A small box beside a robot's foot houses a solenoid valve and a vacuum switch. This is its fixed lower half; a lid drops over it. Measure x from the robot's base axis, y from the centreline, z from the steel plate below.

- The plate has two M4 threads at x = 124, y = ±30. The valve, 26 x 76 mm with 4 mm thick feet, shares those screws.
- The lid's inner faces are at x = 103.5 and 222.5 and y = ±88.5; its roof is at z = 58.5 inside.
- M3 screws come through the lid at the front (y = ±76, z = 12 and 48) and on both sides (x = 182 and 202, z = 10), and need threads here.
- The switch sits in the lid's front, 30 mm square, centred on y = 8, z = 36, and lifts off with the lid.
- An M25 gland sits in each side of the lid at x = 172, z = 33. Its lock nut, 30 mm across flats and 5 mm thick, lies inside the lid and can reach down to z = 15.7.
- Loads are light: hose pull and vibration. 300 are needed yearly.

The tray only has to hold a valve and offer eight threads, so it is a folded strip rather than a full box. It is 1.5 mm DC01, laser cut, bent, tumbled and powder coated.

The floor is 170 mm wide. The front wall rises to z = 56 to reach the upper lid screws, while the rear wall stops at 24 because no screw is there. On each side a 34 mm long tab stands 15 mm high behind the two side screws. Sheet this thin holds no useful M3 thread, so all eight holes are 4.2 mm for clinch nuts. In the tabs they lie 5 mm from the upper edge. An M3 clinch nut needs 4.8 mm, or the edge bulges, and tabs 14.5 mm high would give it only 4.5 mm. At 15 mm they still leave 0.7 mm under the glands' lock nuts.

The lid needs play to drop on. Each way, four powder-coated faces of 0.06 to 0.1 mm take up 0.24 to 0.4 mm, so it would jam on tabs that fill the width between its sides, or on a rear wall only 0.2 mm inside it. The tabs therefore stand at y = ±88.1 and the rear wall at x = 104.3; that gives 0.8 mm of play both ways before coating, and at least 0.4 mm after it. The side screws draw the lid's sides in against the tabs. The front wall has a 36 mm wide slot, open at the top, so the switch body passes up and out with the lid. Two 4.5 mm holes in the floor let the valve's own screws fix the tray as well.

The part in build123d (millimetres):

```python
"""Valve box tray."""

from build123d import *

CLEARANCE = {2.5: 2.9, 3: 3.4, 4: 4.5, 5: 5.5, 6: 6.6, 12: 13.5}
CLINCH = {3: (4.2, 6.3, 1.5), 4: (5.4, 7.9, 2), 5: (6.4, 8.7, 2)}  # shank, body, height
SHEET = 2
BOX_SHEET = 1.5
BOX_REAR, BOX_FRONT, BOX_HALF, BOX_HEIGHT = 102, 224, 90, 60
BOX_SCREWS = [(y, z) for y in (-76, 76) for z in (12, 48)]
BOX_SIDE_SCREWS, BOX_TAB = [(x, 10) for x in (182, 202)], 15
BOX_FLOOR_SCREWS = ((124, -30), (124, 30))
SWITCH = 30
SWITCH_AT = (8, 36)
DOWN = (Align.CENTER, Align.CENTER, Align.MAX)


def frame(origin, z, x):
    return Plane(origin=origin, z_dir=z, x_dir=x).location


def outline(points, plane=Plane.XY, rounds=None):
    """A closed sketch through points; rounds gives the radius at some of them, by their number."""
    with BuildSketch(plane) as sketch:
        with BuildLine():
            Polyline(*points, close=True)
        make_face()
        for k, radius in (rounds or {}).items():
            fillet(sketch.vertices().sort_by_distance((*points[k], 0))[0], radius)
    return sketch.sketch


def drill(places, diameter, depth):
    with Locations(*places):
        Cylinder(diameter / 2, depth, align=DOWN, mode=Mode.SUBTRACT)


def block(x0, x1, y0, y1, z0, z1, mode=Mode.ADD):
    with Locations(((x0 + x1) / 2, (y0 + y1) / 2, (z0 + z1) / 2)):
        Box(abs(x1 - x0), abs(y1 - y0), abs(z1 - z0), mode=mode)


def rounded_box(length, width, radius, plane=Plane.XY, at=((0, 0),)):
    with BuildSketch(plane) as sketch:
        with Locations(*at):
            RectangleRounded(length, width, radius)
    return sketch.sketch


def strip(points, plane, thickness):
    """The section of a folded sheet whose outside runs through points and turns left; the inner radius is one thickness."""
    spots = [Vector(*p) for p in points]
    normals = [Vector(0, 0, 1).cross(b - a).normalized() for a, b in zip(spots, spots[1:])]
    inner = [p + (m + n) * (thickness / (1 + m.dot(n))) for p, m, n in zip(spots, normals[:1] + normals, normals + normals[-1:])]
    bends = range(1, len(points) - 1)
    return outline([*points, *((p.X, p.Y) for p in inner[::-1])], plane, {**{k: 2 * thickness for k in bends}, **{len(points) + k: thickness for k in bends}})


def flange(start, end, toward, height, thickness, inset=0.0):
    """Folds a flange on the outer edge from start to end, which has the sheet on its left as seen from toward. A negative inset gives a tab with reliefs."""
    start, end, zone = Vector(start), Vector(end), 2 * thickness
    plane, length = Plane(start, x_dir=end - start, z_dir=toward), (end - start).length
    first, root = max(inset, 0), zone + thickness * (inset < 0)
    with Locations(plane):
        block(min(inset, 0), length - min(inset, 0), 0, root, 0, thickness, Mode.SUBTRACT)
    section = Plane(plane.from_local_coords((first, 0, 0)), x_dir=plane.y_dir, z_dir=plane.x_dir)
    extrude(strip([(0, height), (0, 0), (root + 1, 0)], section, thickness), length - 2 * first, dir=plane.x_dir)


def under(places, depth=SHEET):
    return [at * Pos(0, 0, -depth) for at in places]


def window(at, width, height, depth, radius=2):
    extrude(rounded_box(width, height, radius, Plane(at)), -depth, mode=Mode.SUBTRACT)


TRAY_PLAY = 0.8  # in the lid, lengthwise and across, before both are coated


def on_box(y, z, front=True):
    return frame((BOX_FRONT, y, z), (1, 0, 0), (0, 1, 0)) if front else frame((BOX_REAR, y, z), (-1, 0, 0), (0, -1, 0))


def box_side_screws(side):
    return [frame((x, side * BOX_HALF, z), (0, side, 0), (1, 0, 0)) for x, z in BOX_SIDE_SCREWS]


x0, x1, top, half = BOX_REAR + BOX_SHEET + TRAY_PLAY, BOX_FRONT - BOX_SHEET, BOX_HEIGHT - 4, BOX_HALF - BOX_SHEET - TRAY_PLAY / 2
first, last = BOX_SIDE_SCREWS[0][0] - 7, BOX_SIDE_SCREWS[-1][0] + 7
with BuildPart() as part:
    extrude(strip([(x0, 24), (x0, 0), (x1, 0), (x1, top)], Plane.XZ, BOX_SHEET), BOX_HALF - 5, both=True)
    flange((first, -half, 0), (last, -half, 0), (0, 0, 1), BOX_TAB, BOX_SHEET, -BOX_SHEET)
    flange((last, half, 0), (first, half, 0), (0, 0, 1), BOX_TAB, BOX_SHEET, -BOX_SHEET)
    drill(under([on_box(*at) for at in BOX_SCREWS], BOX_SHEET), CLINCH[3][0], BOX_SHEET)
    drill(under(box_side_screws(-1) + box_side_screws(1), BOX_SHEET + TRAY_PLAY / 2), CLINCH[3][0], BOX_SHEET)
    drill([Pos(*at, BOX_SHEET) for at in BOX_FLOOR_SCREWS], CLEARANCE[4], BOX_SHEET)
    window(on_box(*SWITCH_AT) * Pos(0, 10, -BOX_SHEET), SWITCH + 6, SWITCH + 24, BOX_SHEET)  # open at the top, so that the lid lifts off with its switch

result = part.part
```
